A foosball table's playing surface needs a flat core board, 150 a year. It lies between side walls 680 mm apart and goal walls 1,200 mm apart, and must lift out upward when the surface is worn. A 1 mm laminate is bonded to each face. From the field's centre, it rests on cross boards 18 mm thick at x = ±150 and ±461 mm, which run the full width. Four 5 mm wood screws come up through the inner boards at x = ±150, y = ±240, and stand 15 mm above them, the lower laminate included. A hand pressing with 100 N anywhere may move the surface by 2 mm at most. The room's air swings between dry and damp.

The board must stay flat while the air changes, and cost little, since nobody sees it. Solid wood would move across its 680 mm, so I use MDF, sawn to 1,196 x 677 mm. From dry air to damp, MDF grows by about 0.2%: 2.4 mm along the board and 1.4 mm across. With only half a millimetre on every side, 1 mm of play each way, the board would jam between the walls and bow. The 4 mm along and 3 mm across that I leave instead keep about 1.6 mm of play each way in damp air. What is bonded to the board has to follow, and I ask this of its designer: both laminates 3 mm shorter and 2 mm narrower than for a board of 1,199 x 679 mm, and the plastic strips along the sides 3 mm shorter.

Thickness follows from the free ends, which overhang the outer cross boards by 128 mm. I take a strip 200 mm wide as carrying the hand, with 311 mm between supports behind it. Then 100 N moves an 18 mm board by 100 x 128² x 439 / (3 x 3,000 x 97,200) = 0.82 mm. A 12 mm board would move 2.8 mm and fail. At a corner only half the strip helps: 1.6 mm.

The screws enter the core by 14 mm. Their pilots are 3.5 mm across and 15 mm deep, which leaves 3 mm of board above them, so the playing face is never pierced.

The model, in OpenSCAD:

```openscad
// Playfield.

$fn = 96;

WIDTH = 740;
WALL = 30;
INSIDE = WIDTH - 2 * WALL;
BOARD = 18;
FIELD_L = 1200;
FIELD_BLANK = [FIELD_L - 4, INSIDE - 3];  // play between the walls, of which damp air takes 2.4 and 1.4 mm
BEARER_X = 150;
FIELD_SCREW_Y = 240;
FIELD_PILOT = 3.5;
FIELD_PILOT_DEPTH = 15;
FIELD_SCREWS = [for (s = [-1, 1], t = [-1, 1]) [s * BEARER_X, t * FIELD_SCREW_Y]];
eps = 0.01;

module pilots() {
    for (p = FIELD_SCREWS)
        translate([p[0], p[1], -eps])
            cylinder(d = FIELD_PILOT, h = FIELD_PILOT_DEPTH + eps);
}

module field() {
    difference() {
        translate([-FIELD_BLANK[0] / 2, -FIELD_BLANK[1] / 2, 0])
            cube([FIELD_BLANK[0], FIELD_BLANK[1], BOARD]);
        pilots();
    }
}

field();
```
